A stick computer leans out at 45° from a drone's shoulder. Its lower end is in a seat; this part holds the free upper end.

- The computer is 13 mm thick and 42 mm wide, with 2 mm corners, and weighs 54 g.
- A support spine runs along its underside and stops 4 mm short of the computer's end. The spine's end face is the datum.
- That face has a hole for a 2.2 x 9.5 mm tapping screw, parallel to the computer and 10.2 mm from the middle of its thickness.
- Cooling slots in the computer's narrow side begin 8 mm from its end and must stay open.
- A 1 mm foam pad between part and computer should be squeezed by about a third, to keep the plug at the lower end home.
- Steady vibration at 55 Hz. No screw may bear on the computer's case.
- Yearly need: 60.

The computer has no fixing points, so the cap has to hold it by its outline. It is a shallow box with 0.15 mm of room round the case and 0.9 mm walls. It covers only the last 4 mm, which leaves the cooling slots open by another 4 mm.

Behind the computer's end I leave 0.65 mm for the 1 mm foam. When the cap is drawn down on the spine, the foam is squeezed by 35 % and pushes the computer toward its plug. The foam also takes up the spread in the case's length.

The screw passes a lug 3 mm thick beside the box, through a 2.4 mm hole, and bites 6.5 mm into the spine. It never touches the case.

For 60 small boxes a year I sinter them in PA12 and paint them. The outer end edge is rounded by 0.9 mm.

CAD program (CadQuery, mm):

```python
"""End cap. Screwed to the spine's end at z = 0, it holds the stick's far end on every side and presses it into the seat."""

import cadquery as cq

M2_HOLE = 2.4
BOND = 0.15
POST_BOSS = 5.5
STICK = (13, 42, 115)
END_CAP, END_WALL, END_SCREW_X, END_LUG = 4, 0.9, -10.2, 3  # how far the cap covers the stick, and its screw in the spine
FOAM_GAP = 0.65


def pads(wide, long, height, radius, x=0):
    return (
        cq.Workplane("XY")
        .center(x, 0)
        .rect(wide, long)
        .extrude(height)
        .edges("|Z")
        .fillet(radius)
    )


thick, wide = (size + 2 * BOND for size in STICK[:2])

cap = (
    pads(thick + 2 * END_WALL, wide + 2 * END_WALL, END_CAP + FOAM_GAP + END_WALL, 2 + END_WALL)
    .faces(">Z")
    .edges()
    .fillet(END_WALL)
)
cap = cap.union(pads(2 * POST_BOSS, POST_BOSS, END_LUG, 2.5, END_SCREW_X + POST_BOSS / 2))
cap = cap.cut(pads(thick, wide, END_CAP + FOAM_GAP, 2))
cap = cap.cut(cq.Workplane("XY").center(END_SCREW_X, 0).circle(M2_HOLE / 2).extrude(END_LUG))

result = cap
```
